- A 16 kg scanner tilts by hand between two upright cheeks, on one pin each side. The pin turns with the scanner.
- Datum: the cheek's outer face; depths run inward to the scanner.
- Bronze bush in the cheek: 20 mm bore, from 0.5 to 18 mm deep.
- Disc on the scanner: a 20 mm recess whose floor is 22.2 mm deep, with a 9 mm hole through it. Behind that is an M8 thread in the scanner, from 30 to 46 mm deep.
- On the cheek's outer face lie a 1.5 mm friction washer, 38 mm across, and a wave spring, 21 x 37 mm. The pin must hold the spring at 1.2 mm height, where it pushes with 380 N.
- Knocks of 4 g; one pin may take all 630 N.
- The pin goes in from outside, once the scanner stands between the cheeks.
- Wet air; 20 a year.

The pin has two jobs: a journal for the bush, and a stop that sets the spring's height. If its end bears on the floor of the disc's recess, one turned length does the second. From that floor to the underside of the head is 22.2 + 1.5 + 1.2 = 24.9 mm, so tightening cannot overload the spring.

The shank is 19.9 mm, 0.1 under the bush and the recess. With 630 N on 17.5 mm of bush the pressure is 1.8 MPa, so size comes from the bore and not from strength. The head is 38 mm across and 6 mm thick, and covers the whole spring.

A 9 mm bore takes an M8 x 45 screw into the scanner, with about 14 mm of thread engaged. Its head sinks flush in a 15 mm counterbore, 8 mm deep. That leaves a 2.45 mm wall where head meets shank, which carries only the spring's 380 N, under 3 MPa.

Free-cutting 303 stainless turns cleanly and stands the damp.

CAD program (build123d, mm):

```python
"""Pivot pin. z runs outward from the cheek's inner face; the brief's datum, the outer face, is at z = 15."""

from build123d import *

CLEAR = {3: 3.4, 4: 4.5, 5: 5.5, 6: 6.6, 8: 9, 10: 11, 12: 12.5}
CHEEK_T = 15
PIVOT_D, PIVOT_BUSH, PIVOT_HEAD, PIVOT_SPIGOT, PIVOT_PLAY, TILT_PLAY = 20, (26, 36, 3), (38, 6), 4, 0.1, 0.2
FRICTION_T, WAVE_WASHER = 1.5, (21, 37, 1.2)  # under each pivot's head, the spring at its working height: 2.7 N m of drag hold the freed scanner's 2.1
DISC_GAP = PIVOT_BUSH[2] + TILT_PLAY
PIVOT_FROM, PIVOT_UNDER = -DISC_GAP - PIVOT_SPIGOT, CHEEK_T + FRICTION_T + WAVE_WASHER[2]
PIVOT_PIN = [(CLEAR[8], PIVOT_FROM), (PIVOT_D - PIVOT_PLAY, PIVOT_FROM, 0.8), (PIVOT_D - PIVOT_PLAY, PIVOT_UNDER), (PIVOT_HEAD[0], PIVOT_UNDER, 0.3),
             (PIVOT_HEAD[0], PIVOT_UNDER + PIVOT_HEAD[1], 1), (15, PIVOT_UNDER + PIVOT_HEAD[1]), (15, PIVOT_UNDER - 2), (CLEAR[8], PIVOT_UNDER - 2)]


def chamfered(profile):
    """The corners of a half section as (radius, z), with its chamfers cut."""
    corners, points = [Vector(p[0] / 2, p[1]) for p in profile], []
    for k, corner in enumerate(corners):
        if len(profile[k]) > 2:
            points += [corner + (corners[j] - corner).normalized() * profile[k][2] for j in (k - 1, (k + 1) % len(corners))]
        else:
            points.append(corner)
    return [(p.X, p.Y) for p in points]


def half_section(profile):
    with BuildSketch(Plane.XZ) as sketch:
        Polygon(*chamfered(profile), align=None)
    return sketch.sketch


profile = PIVOT_PIN

with BuildPart() as part:
    revolve(half_section(profile), Axis.Z)

result = part.part
```
